Two sealed housings of a sensor head stand 16 mm apart, with a laser working in the gap between them. Two camera leads, each 2.8 mm thick, must cross that gap.

1. Each housing has a round seat, 10 mm in diameter and 3.7 mm deep, with a 0.5 mm chamfer at its mouth, facing the other on one axis. Behind each seat a 7 mm hole leads inside.
2. The crossing must keep dust and water jets (IP65) out of both housings.
3. The housings are pushed together along the axis and screwed down; nothing else may be needed to hold the part.
4. Small errors in the housings' position must not strain it.
5. The leads must not chafe. There is no other load.
6. Quantity: 20 a year.

A plain tube trapped between the two seats needs no fastening. The seat floors are 16 + 2 x 3.7 = 23.4 mm apart, and I make it 23 mm long, +0/-0.1, to keep the housings from clamping on it. A length of 23.2 mm, with 0.2 mm of play, would be too much: at general tolerances (ISO 2768-m) the tube may be 0.2 mm longer and each seat 0.1 mm shallower, so the housings could clamp on it by 0.2 mm, before any error in their position. With both seats at their shallowest the floors are 23.2 mm apart, which still leaves 0.2 mm for the housings. If the tube slides against one floor, the groove at its other end stays 0.8 mm inside its seat, behind the chamfer.

It is turned from 6061 bar and parted off, then tumbled to take the edges off where the leads pass. The outside is 9.9 mm, loose in the 10 mm seats, so O-rings do the centring and take up small offsets.

Each end has a groove 1.4 mm wide and 8.4 mm in diameter for an 8 x 1 mm O-ring. The gap there is 0.8 mm, which squeezes the cord by 20%. The groove's middle lies 1.7 mm from the end, so the whole groove is inside the seat.

The 6.5 mm bore passes both leads side by side, 5.6 mm together, and still leaves 0.95 mm of wall under the grooves. Chamfered ends lead it into the seats. The O-rings stand 10.4 mm wide on the tube, and the seats' own chamfers, 11 mm wide at the mouth, press them in without cutting them.

The model, in FreeCAD:

```python
"""Lead tube. Joins the two housings behind the laser, with an O-ring in each."""

import FreeCAD as App
import Part
from FreeCAD import Vector

SLOT_HALF = 8
TUBE_SEAT = (10, 3.7)  # diameter, depth
TUBE_BORE = 6.5
TUBE_GROOVE = (8.4, 1.4, 1.7)  # diameter, width, middle from the end
TUBE_HALF = SLOT_HALF + TUBE_SEAT[1] - 0.2  # the whole length is held to +0/-0.1, so that the housings never clamp on it


def section(points):
    """The half section of a turned piece, from (diameter, z) corners."""
    corners = [Vector(d / 2, 0, z) for d, z in points]
    return Part.Face(Part.makePolygon(corners + corners[:1]))


def tube_profile():
    outside, (root, width, middle) = TUBE_SEAT[0] - 0.1, TUBE_GROOVE
    near, far = TUBE_HALF - middle - width / 2, TUBE_HALF - middle + width / 2
    half = [(outside, near), (root, near), (root, far), (outside, far), (outside, TUBE_HALF - 0.3), (outside - 0.6, TUBE_HALF)]
    return [(d, -z) for d, z in half[::-1]] + half


profile = section(tube_profile() + [(TUBE_BORE, TUBE_HALF), (TUBE_BORE, -TUBE_HALF)])
tube = profile.revolve(Vector(0, 0, 0), Vector(0, 0, 1), 360)

result = tube
Part.show(result)
```
